A robot's cable sleeve, Ø50, lies in an open channel on the outer side of its aluminium upper arm, and this part closes the channel against weld spatter. From the shoulder axis, the channel's straight part runs from 108 to 394 mm. It is 54 wide at the mouth, between walls 9 mm wide whose tops are machined flat, and the sleeve's top lies 6 mm below them. The outside also has to carry a glued name plate of 248 × 54 mm. A fitter may lean on it with 200 N, and takes it off whenever the cables are changed. The run is 200 a year.

A flat plate is enough, because the sleeve stays below the walls. I make it 286 × 72 mm, flush with the outsides of the channel's walls and the length of the straight part, laser-cut from 5052 sheet and painted.

Thickness follows from the hand. If 200 N falls in the middle of the 54 mm span and a strip 50 mm wide carries it, 3 mm of sheet sees 200 × 54 / 4 / 75 = 36 MPa, well within what this alloy bears.

Four Ø4.5 holes for M4 screws sit near the corners, 270 apart along the arm and 62 across, which puts them close to the middle of the 9 mm walls. They also lie outside the name plate, so it stays on when the cover comes off.

CAD program (FreeCAD, mm):

```python
"""Channel cover. The origin is the middle of its underside, 251 mm from the shoulder axis; x runs along the arm, and z outward from the tops of the channel's walls."""

import FreeCAD as App
import Part
from FreeCAD import Vector

CLEAR = {3: 3.4, 4: 4.5, 5: 5.5, 6: 6.6, 8: 9, 10: 11, 14: 15.5}
CHANNEL_HALF = 36
CHANNEL_FROM = 108
CHANNEL_TO = 394


def corners(w, h, about=(0, 0)):
    return [(about[0] + i * w / 2, about[1] + j * h / 2) for i, j in ((1, 1), (-1, 1), (-1, -1), (1, -1))]


def oblong(w, h, r, thickness):
    """A flat piece on z = 0, centred on the origin, with rounded corners."""
    box = Part.makeBox(w, h, thickness, Vector(-w / 2, -h / 2, 0))
    upright = [e for e in box.Edges if e.BoundBox.ZLength > thickness / 2]
    return box.makeFillet(r, upright)


CHANNEL_SCREWS = corners(CHANNEL_TO - CHANNEL_FROM - 16, 2 * CHANNEL_HALF - 10)
COVER_T = 3
CHANNEL_COVER = (CHANNEL_TO - CHANNEL_FROM, 2 * CHANNEL_HALF, 2)
CHANNEL_COVER_HOLES = [Part.makeCylinder(CLEAR[4] / 2, COVER_T + 2, Vector(x, y, -1)) for x, y in CHANNEL_SCREWS]

result = oblong(*CHANNEL_COVER, COVER_T).cut(CHANNEL_COVER_HOLES)
Part.show(result)
```
